This piece stops a robot joint's motor when power fails. It sits loose on a 25 mm shaft between two friction discs of 34 mm outside diameter, pressed together with 320 N. It turns with them until a pin catches it; then the discs slip on it at about 1.9 N m.

Take the lower disc's top as z = 0; the upper disc lies at z = 2.5. The pin is 7.9 mm thick, 35.5 mm from the shaft's axis. Its top is at z = -0.7 when released and at 2.3 when braking. While it is released, a 1.5 mm push rod on the pin's centre line passes through this plane and must never be touched.

The pin may rise at 3,030 rpm. From standstill, it must catch within 100° of shaft turn. The space is dry and closed. 4,500 a year.

The blow matters far more than the slip torque. At 3,030 rpm this piece carries about 0.3 J, which the spokes must take by bending without a permanent set. So it is laser-cut from hardened spring steel strip, 2.5 mm thick to fill the space between the discs.

Four spokes stand 90° apart, inside the 100° allowed. Each tapers from 7 mm at the root to 3 mm at the tip, so that it bends along its length. Roots are rounded to R6, because a sharp corner there would gather the stress. I estimate 1,180 MPa in the blow, still to be tested.

The spokes end 33.9 mm from the axis. That reaches 2.3 mm past the pin's inner edge but stays 0.8 mm short of the push rod. The hub is 34 mm across like the discs, and its 25.2 mm bore turns freely on the shaft.

The model, in CadQuery:

```python
"""Large brake star."""

import math

import cadquery as cq

STAR_T, CUT_PLAY = 2.5, 0.2  # laser-cut bores and tabs
STAR_SPOKES, SPOKE_ROOT, SPOKE_TIP, SPOKE_SHORT = 4, 7, 3, 1.6  # tapered to spring under the blow, and short of the plunger's rod

journal = 25
friction_d = 34
brake_r, spoke_fillet = 35.5, 6

root, tip = friction_d / 2, brake_r - SPOKE_SHORT


def radius(edge):
    center = edge.Center()
    return math.hypot(center.x, center.y)


spoke = (
    cq.Workplane("XY")
    .polyline([(root - 1, -SPOKE_ROOT / 2), (tip, -SPOKE_TIP / 2), (tip, SPOKE_TIP / 2), (root - 1, SPOKE_ROOT / 2)])
    .close()
    .extrude(STAR_T)
)

star = cq.Workplane("XY").circle(root).extrude(STAR_T)
for i in range(STAR_SPOKES):
    star = star.union(spoke.rotate((0, 0, 0), (0, 0, 1), i * 360 / STAR_SPOKES))

star = star.edges("|Z").filter(lambda e: radius(e) < tip).fillet(spoke_fillet)
star = star.edges("|Z").filter(lambda e: radius(e) > tip).fillet(0.8)
star = star.cut(cq.Workplane("XY").circle((journal + CUT_PLAY) / 2).extrude(STAR_T))

result = star
```
